Behind the hopper of a feed wagon, two auger shafts come out through the rear wall. One common part must carry their bearings and keep feed away from them. 200 a year.

Datum: midway between the shafts, at their height, on the wall's outer face.
- Shafts: 85 to each side, 20 mm (19.99) across, 60 rpm.
- Rear wall: 1.5 mm sheet with an 86 mm opening round each shaft, so feed reaches this part.
- Seals: 20 × 30 × 7, lip toward the feed.
- Bearings: flange units on the rear side, two M10 bolts each, 45 above and below the shaft.
- Studs: four M6 from the wall, 168 to each side, 40 above and below. They also hold the motor bracket behind this part.

Each bearing has a 4.4 kg gearmotor overhung by about 70 mm. The flange units can shift on their bolts, so the shafts must be centred in the seals during assembly.

Bearing and seal have to share one axis, so I put both in one thick plate. At 12.7 mm it holds a 7 mm seal and still keeps a 5.7 mm shoulder behind it, and the M10 bolts get a full thread without nuts on the feed side.

The seal's seat is bored to 30 mm from the hopper side, with a lead-in to 32 mm. The throat in the shoulder is 20.5 mm, about 0.25 mm round the shaft. A shim in that gap would be shut in between seal and bearing, so each flange bearing is centred on the bench, before its seal goes in. A turned plug, 30 mm across in the seat and 20 mm through the bearing, holds it central while its bolts are tightened. Then the plug is drawn out on the hopper side, the seal is pressed in, and the plate goes over both shafts with its bearings on.

The plate is 364 × 118 mm, which spans the four studs. A window of 64 × 100 mm in the middle and a notch at each end take out about a kilogram where nothing is fastened. The outline is laser-cut from stainless, as feed touches it; throats, stud holes, seats and threads are machined.

CAD program (build123d, mm):

```python
"""Bearing plate."""

from functools import cache
from build123d import *

THICK = 12.7
CLEAR = {3: 3.4, 4: 4.5, 5: 5.5, 6: 6.6, 8: 9, 10: 11, 12: 13.5}
AUGER_X = 85
BRACKET_HEIGHT = 118
BRACKET_STUD_X = 168
BRACKET_STUD_Z = 40
FLANGE_HOLES = 90
SEAL_SEAT, SEAL_WIDTH, SEAL_LEAD_IN, SEAL_THROAT = 30, 7, 32, 20.5  # DIN 3760
RIGHT = (1, 0, 0)
BACK = (0, 1, 0)
UP = (0, 0, 1)
DOWN = (0, 0, -1)
SIDES = (1, -1)
CUT = Mode.SUBTRACT


def at(x, y, z, axis=UP, x_dir=None):
    return Location(Plane((x, y, z), x_dir or (BACK if axis[0] else RIGHT), axis))


@cache
def make_bearing_plate():
    """Drawn lying on its hopper side, with z to the rear. Each seal stops on a shoulder; before it goes in, a plug in its seat centres the flange bearing."""
    with BuildPart() as plate:
        with BuildSketch():
            RectangleRounded(2 * BRACKET_STUD_X + 28, BRACKET_HEIGHT, 6)
            RectangleRounded(64, 100, 10, mode=CUT)
            with GridLocations(2 * BRACKET_STUD_X + 28, 0, 2, 1):
                RectangleRounded(88, 48, 10, mode=CUT)
            with GridLocations(2 * AUGER_X, 0, 2, 1):
                Circle(SEAL_THROAT / 2, mode=CUT)
            with GridLocations(2 * AUGER_X, FLANGE_HOLES, 2, 2):
                Circle(5, mode=CUT)
            with GridLocations(2 * BRACKET_STUD_X, 2 * BRACKET_STUD_Z, 2, 2):
                Circle(CLEAR[6] / 2, mode=CUT)
        extrude(amount=THICK)
        with Locations(*(at(side * AUGER_X, 0, 0, DOWN) for side in SIDES)):
            CounterSinkHole(SEAL_SEAT / 2, SEAL_LEAD_IN / 2, SEAL_WIDTH, 90)
    return plate.part


result = make_bearing_plate()
```
